On a powered glove, this piece covers the back of the index finger's base knuckle and must bend with it by 70 degrees while keeping its length. The datum is on its outer face over the knuckle, x toward the fingertip and y toward the middle finger. Behind, it joins the hand wrap, 2 mm thick, along a line from about (-7, 14) to (-12, -25). Ahead, it joins the next piece of the finger's back at x = 21.2. The middle finger's piece begins at a line from about (-2, 17) to (28, 21); the thumb side is free. A bellows anchor on a plate 13.5 mm wide is sewn over the front seam, from x = 11.6 to 26.8. The bellows pulls the piece lengthwise with up to 14 N. It touches skin; 20,000 are needed a year.

A material that bends easily but hardly stretches under 14 N is wanted, and it must be kind to skin. Faced neoprene is soft and bends easily; its stretch is to be tested. Common grades are cured with thioureas, to which some wearers' skin is allergic, so plain neoprene is not kind enough: the piece is cut from a faced grade cured without thioureas. The order names this, and the stretch is tested on that grade. At 2 mm it matches the wrap, so the edges can be joined flush. The pull comes in through the anchor's plate and not over the whole front edge; on the plate's width it is 14 / (13.5 x 2) = 0.52 N/mm².

The piece is flat, so a steel-rule die cuts it in one stroke.

On the knuckle's line it is about 30 mm long. The rear edge follows the wrap and the middle finger's side follows that finger's piece, so neither seam has a gap or an overlap. The free thumb side curves in from about 15 mm off the axis at the wrap to 10 mm at the front, where the finger is slimmer. That still leaves cloth outside the anchor's plate, which reaches 6.75 mm from the axis.

The part in CadQuery (millimetres):

```python
"""Index knuckle panel, of faced neoprene cured without thioureas."""

import math
import cadquery as cq

CLOTH = 2
HAND_AXIS, CUFF = -22, -92
WRAP = [(-169, 23, 21, 12, (-44, -42)), (-100, 57, 33, 12, (-22, -12)), (-32, 32.5, 24.5, 20, (1, 2)), (-13, 24, 22.5, 20, (2, 0)),
        (0, 22, 22, 20, (-1, -4)), (14, 24.5, 22, 18, (-5, -20)), (65, 67, 27.5, 11, (-37, -48)), (191, 20, 18, 0, (-44, -38))]
FINGER_WIDE = 26
SEAM_BEFORE = 7.5
FOLD, END_FOLD, SHORT, LONG = 2.3, 2.1, 7, 9  # the folds' pitch, the cone at each end, and how many folds the two bellows have
RING_IN = 0.7
SHORT_LINK = 15
LONG_LINK = 19

# the index finger
FLAT, AT, SPREAD = 5, (24.5, -2), 14
RIGHT = [(-25, -16), (6, -15), (17, -10), (32, -10)]


def crease(a, b, depth=0.0):
    """The line that lies `depth` under both planes, as a point and a direction; a turns into b about it."""
    way = a.zDir.cross(b.zDir)
    high_a, high_b = (p.zDir.dot(p.origin) - depth for p in (a, b))
    point = (b.zDir.cross(way) * high_a + way.cross(a.zDir) * high_b) * (1 / way.dot(way))
    return point, way


def reach(point, way, along, value):
    """Where the line through point comes to `value` in the direction `along`."""
    return point + way * ((value - point.dot(along)) / way.dot(along))


def wrap_flat(index):
    """One of the wrap's outer faces, with its zero at the knuckles, its x round the hand and its y toward the fingers."""
    roll, at_knuckles, at_cuff = WRAP[index][:3]
    out = cq.Vector(math.sin(math.radians(roll)), 0, math.cos(math.radians(roll)))
    across = cq.Vector(out.z, 0, -out.x)
    along = cq.Vector(0, -CUFF, 0) + out * (at_knuckles - at_cuff)
    return cq.Plane(cq.Vector(0, 0, HAND_AXIS) + out * at_knuckles, across, across.cross(along))


def seam_end(flat, other, radius, y):
    """An end of the wrap's front edge on a flat, where the bend to the other flat begins."""
    point, way = crease(flat, other, radius)
    return reach(point + flat.zDir * radius, way, cq.Vector(0, 1, 0), y)


def span(folds):
    """A bellows' length from ring to ring."""
    return (folds - 1) * FOLD + 2 * (END_FOLD + RING_IN)


before, flat, after = (wrap_flat(i) for i in (FLAT - 1, FLAT, FLAT + 1))

# the digit's frame: zero on the cloth over its base knuckle, x toward its tip, z out of its back
spread = math.radians(SPREAD)
digit = cq.Plane(
    flat.toWorldCoords(AT),
    flat.xDir * math.sin(spread) + flat.yDir * math.cos(spread),
    flat.zDir,
)

# x of the seams before the second and third knuckles
second = span(SHORT) + LONG_LINK
third = second + span(SHORT) / 2 + SHORT_LINK + span(LONG) / 2
seams = [second - span(SHORT) / 2 - SEAM_BEFORE, third - span(LONG) / 2 - SEAM_BEFORE]

# the wrap's front edge
a = digit.toLocalCoords(seam_end(flat, before, WRAP[FLAT - 1][3], WRAP[FLAT][4][0]))
b = digit.toLocalCoords(seam_end(flat, after, WRAP[FLAT][3], WRAP[FLAT][4][1]))
front = b - a

# it ends where its neighbour's cloth begins
point, way = crease(flat, before)
side = digit.toLocalCoords(point)
side_way = digit.toLocalCoords(point + way) - side
side_normal = cq.Vector(-side_way.y, side_way.x, 0)

corners = [
    reach(a, front, cq.Vector(0, 1, 0), -FINGER_WIDE),
    reach(a, front, side_normal, side.dot(side_normal)),
    reach(side, side_way, cq.Vector(1, 0, 0), seams[0]),
    cq.Vector(seams[0], -FINGER_WIDE, 0),
]
bounds = cq.Workplane("XY").polyline([(p.x, p.y) for p in corners]).close().extrude(-CLOTH)

panel = (
    cq.Workplane("XY")
    .moveTo(*RIGHT[0])
    .lineTo(*RIGHT[1])
    .spline(
        [*RIGHT[2:], (seams[-1], -FINGER_WIDE / 2)],
        tangents=[(RIGHT[2][0] - RIGHT[1][0], RIGHT[2][1] - RIGHT[1][1]), (1, 0)],
        includeCurrent=True,
    )
    .lineTo(seams[-1], FINGER_WIDE)
    .lineTo(RIGHT[0][0], FINGER_WIDE)
    .close()
    .extrude(-CLOTH)
    .intersect(bounds)
)

result = panel
```
